Background: a robot's climbing winch has a tubular rope drum, 28 mm outside and 24 mm inside, round a 12.7 mm hexagon shaft. One hub at each end centres the drum on the shaft.

What it has to do, measured from the drum's end face:
- Slide into the drum and onto the shaft by hand.
- Fill the 3 mm between the drum's end and its neighbour, a bearing ring of 18.5 mm or a sprocket boss of 29 mm. End screws clamp this stack.
- Let a 5 mm pin pass through drum and shaft, 12.5 mm inside the drum, square to two flats.
- Keep a slack turn of the 4 mm rope from running off the drum.
- Stay inside the 06B chain on the sprocket's 18 teeth, which overhangs the flange there and leaves about 46 mm across.
- Carry up to 630 N across the shaft, and 16 N m at the pin.
- Two a year, both alike.

The hub is a spigot with a flange, turned in one piece from 6061-T6.

The spigot is 23.8 mm, 0.2 mm under the drum's bore, so it slides in. It is 25 mm long, which puts the pin hole at its middle with equal metal on both sides. 630 N over 23.8 x 25 mm is about 1 MPa.

The flange is 3 mm thick and fills the gap to the neighbour. At 44 mm across, it stands 4 mm above a single layer of rope on the drum, and so stops a stray turn. It also stays about 1 mm inside the chain all round, so it can't grow.

The hexagon bore is 12.85 mm across flats. At its corners 4.5 mm of wall is left. The 5 mm cross hole goes through two flats.

After turning, parting off and facing, the hub is cross-drilled and the hexagon broached. The outer edges of both end faces are broken 0.3 mm. So is the flange's rim on the rope's side, since a slack turn would chafe on a sharp one.

The part in CadQuery (millimetres):

```python
"""Drum hub."""

import math
import cadquery as cq

THICK = 3
HEX_L = 12.7
HEX_PLAY = 0.15
EDGE = 0.3  # broken edges

DRUM_D, DRUM_WALL, DRUM_FLANGE_D, DRUM_SPIGOT_L, DRUM_SPIGOT_PLAY, DRUM_PIN = 28, 2, 44, 25, 0.2, 5


def make_drum_hub():
    """Zero is on the spigot's inner end, and z points out of the drum, whose end face is at z = 25."""
    spigot, flange, length = (DRUM_D - DRUM_SPIGOT_PLAY) / 2 - DRUM_WALL, DRUM_FLANGE_D / 2, DRUM_SPIGOT_L + THICK
    hub = (
        cq.Workplane("XZ")
        .polyline([
            (0, 0),
            (spigot - EDGE, 0),
            (spigot, EDGE),
            (spigot, DRUM_SPIGOT_L),
            (flange - EDGE, DRUM_SPIGOT_L),
            (flange, DRUM_SPIGOT_L + EDGE),
            (flange, length - EDGE),
            (flange - EDGE, length),
            (0, length),
        ])
        .close()
        .revolve(360, (0, 0, 0), (0, 1, 0))
    )
    hexagon = cq.Workplane("XY").polygon(6, 2 * (HEX_L + HEX_PLAY) / math.sqrt(3)).extrude(length)
    pin = cq.Workplane("XZ").center(0, DRUM_SPIGOT_L / 2).circle(DRUM_PIN / 2).extrude(flange, both=True)
    return hub.cut(hexagon).cut(pin)


result = make_drum_hub()
```
